Two joints in a small outdoor housing need the same seal against hose-down and dust (IP66). At each joint an upstand, 38.2 x 18.2 mm with corners of R1, stands inside the seal's place. The two faces to be sealed run from the upstand out to the housing's outside, 40 x 20 mm with corners of R1.5. Hard stops hold them 0.5 mm apart once four corner screws are tight. In each joint one face is metal, with a 0.2 mm chamfer at its outer edge, and the other is plastic. In one joint a rubber cable grommet fills a notch 6.1 mm wide in the plastic face, at one short side, and stands 0.15 mm proud of that face until the housing is closed.

The seal may not stand out from the housing by more than 0.1 mm, as the body has to pass through a close opening. It is fitted by hand, and must stay on the upstand until the housing is closed. We need 400,000 a year.

Only 0.9 mm of width is left between upstand and outside, so the section has to be small and soft. I choose silicone, press moulded. Cutting from sheet would waste the middle of every ring and leave square edges.

The ring is 0.7 mm thick, 0.69 once stretched, and closes to 0.5, a squeeze of 28%. It is 0.8 mm wide. Its inside is 37.5 x 17.8 mm, so that the ring goes on the upstand with 2% of stretch. An inside that matches the upstand at 38.2 x 18.2 mm leaves no grip: a ring moulded 0.2 mm over size is then loose, and can drop off before the housing is closed. From 37.5 x 17.8 mm, such a ring still has 1% of stretch. The outside is moulded at 39.1 x 19.4 mm, and comes to 39.8 x 19.8 mm on the upstand.

All four edges are rounded to R0.3. That brings the section to 0.48 mm², and the stretch takes 0.01 mm² off it. The closed gap with its chamfer holds 0.47, so the rubber fills the joint and ends about flush, inside the 0.1 allowed. With square edges the stretched section would be 0.55 mm² and bulge by about 0.11.

At the notch this holds only if closing presses the grommet back level with the plastic face. If the grommet did not yield at all, the ring would have only 0.35 mm of height there and bulge by about 0.25. It may stay 0.06 mm proud before the bulge passes 0.1. The first closed housings must be measured there and hosed at the notch; if the ring bulges too far, the grommet's top must come down.

The mould parts half way up the edge, which keeps flash off both sealing faces.

The part in build123d (millimetres):

```python
"""Case gasket."""

from build123d import *

CASE_R = 1.5
LIP_L = 38.2
LIP_W = 18.2
LIP_R = 1
GASKET_W, GASKET_T, GASKET_R = 0.8, 0.7, 0.3  # squeezed to the 0.5 of each joint, it spreads flush with the case
INSIDE_L, INSIDE_W = LIP_L - 0.7, LIP_W - 0.4  # as moulded; the lip stretches it by 2%, so it stays on

with BuildPart() as gasket:
    with BuildSketch():
        RectangleRounded(INSIDE_L + 2 * GASKET_W, INSIDE_W + 2 * GASKET_W, CASE_R)
        RectangleRounded(INSIDE_L, INSIDE_W, LIP_R, mode=Mode.SUBTRACT)
    extrude(amount=GASKET_T / 2, both=True)
    fillet(gasket.edges().filter_by(Plane.XY), GASKET_R)

result = gasket.part
```
